Two carriages run on a column, one with a therapy head, one with its counterweight. The same plate ties each together. Positions are y/z from the centre of its rear face, z up.

- Behind it, two roller housings cover y 32 to 80 on each side, z ±80. M6 threads: ±44/±12 and ±68/±40.
- Behind its middle, a belt clamp with M4 threads at ±17.5/±20. The clamp has a slot, open at the bottom, for an 8 mm locating pin at 0/−24, which should stand 6 mm out. The belt pulls the clamp upward.
- In front, the load bears flat over the full width, at least from z −43 up, held by M8 screws at ±48/63 and ±48/−30. They reach 10.4 mm in.
- Load: 375 N down, with a forward pitching moment of 170 N m.
- Moving mass must be balanced, so keep it light.
- 120 a year.

Both faces are mating faces, so a flat plate does the job: 160 × 160 × 12 mm of aluminium tooling plate, routed, drilled in a jig and anodised.

The load lies flat on the front, so every other screw head must be sunk. The M6 heads sit in counterbores 6.5 mm deep, with 5.5 mm of metal left under them. The M4 heads sit 6 mm deep.

The thickness comes from the M8 threads. They go right through, so the screws' full 10.4 mm is engaged. The pitching moment puts about 170 N m / 93 mm / 2 = 0.9 kN on each. The nearest housing screw is 30 mm away, so the plate bends with 27 N m, about 24 MPa over the housing's 48 mm width.

The pin's hole is reamed through for a press fit. The pin only finds the clamp's slot from below during assembly. The four M4 screws carry the belt's 375 N, about 94 N each.

CAD program (OpenSCAD, mm):

```openscad
// Carriage plate. y and z run from the plate's centre; x runs forward from the column's axis, so the rear face lies at x = 46 and the front at x = 58.

$fn = 96;
eps = 0.01;

// ISO 273
CLEAR_M4 = 4.5;
CLEAR_M6 = 6.6;
COUNTERBORE_M4 = 8;
COUNTERBORE_M6 = 11;
PIN_TIGHT = 0.02;
BOTH = [-1, 1];
CARRIAGE_W = 160;
CARRIAGE_L = 160;
CARRIAGE_OUT = 58;
PLATE_T = 12;
PLATE_X = CARRIAGE_OUT - PLATE_T;
HOUSING_SCREWS = [for (p = [[44, 12], [68, 40]], s = BOTH) [p[0], s * p[1]]];
LOAD_SCREW_D = 8;
LOAD_SCREW_Y = 48;
LOAD_SCREW_Z = [63, -30];
CLAMP_SCREW_Y = 17.5;
CLAMP_SCREW_Z = 20;
LEDGE_PIN_D = 8;
LEDGE_PIN_Z = -24;

// Holes through the plate at points [y, z]; counterbored from the front if bore_depth is given.
module drill(points, d, bore_d = 0, bore_depth = 0) {
    for (p = points)
        translate([PLATE_X, p[0], p[1]])
            rotate([0, 90, 0]) {
                translate([0, 0, -eps])
                    cylinder(d = d, h = PLATE_T + 2 * eps);
                if (bore_depth > 0)
                    translate([0, 0, PLATE_T - bore_depth])
                        cylinder(d = bore_d, h = bore_depth + eps);
            }
}

PLATE_HOUSING_HOLES = [for (s = BOTH, p = HOUSING_SCREWS) [s * p[0], p[1]]];
PLATE_LOAD_HOLES = [for (s = BOTH, z = LOAD_SCREW_Z) [s * LOAD_SCREW_Y, z]];
PLATE_CLAMP_HOLES = [for (i = BOTH, j = BOTH) [i * CLAMP_SCREW_Y, j * CLAMP_SCREW_Z]];
PLATE_LEDGE_HOLE = [[0, LEDGE_PIN_Z]];

difference() {
    translate([PLATE_X, -CARRIAGE_W / 2, -CARRIAGE_L / 2])
        cube([PLATE_T, CARRIAGE_W, CARRIAGE_L]);
    drill(PLATE_HOUSING_HOLES, CLEAR_M6, COUNTERBORE_M6, 6.5);
    drill(PLATE_LOAD_HOLES, LOAD_SCREW_D);
    drill(PLATE_CLAMP_HOLES, CLEAR_M4, COUNTERBORE_M4, 6);
    drill(PLATE_LEDGE_HOLE, LEDGE_PIN_D - PIN_TIGHT);
}
```
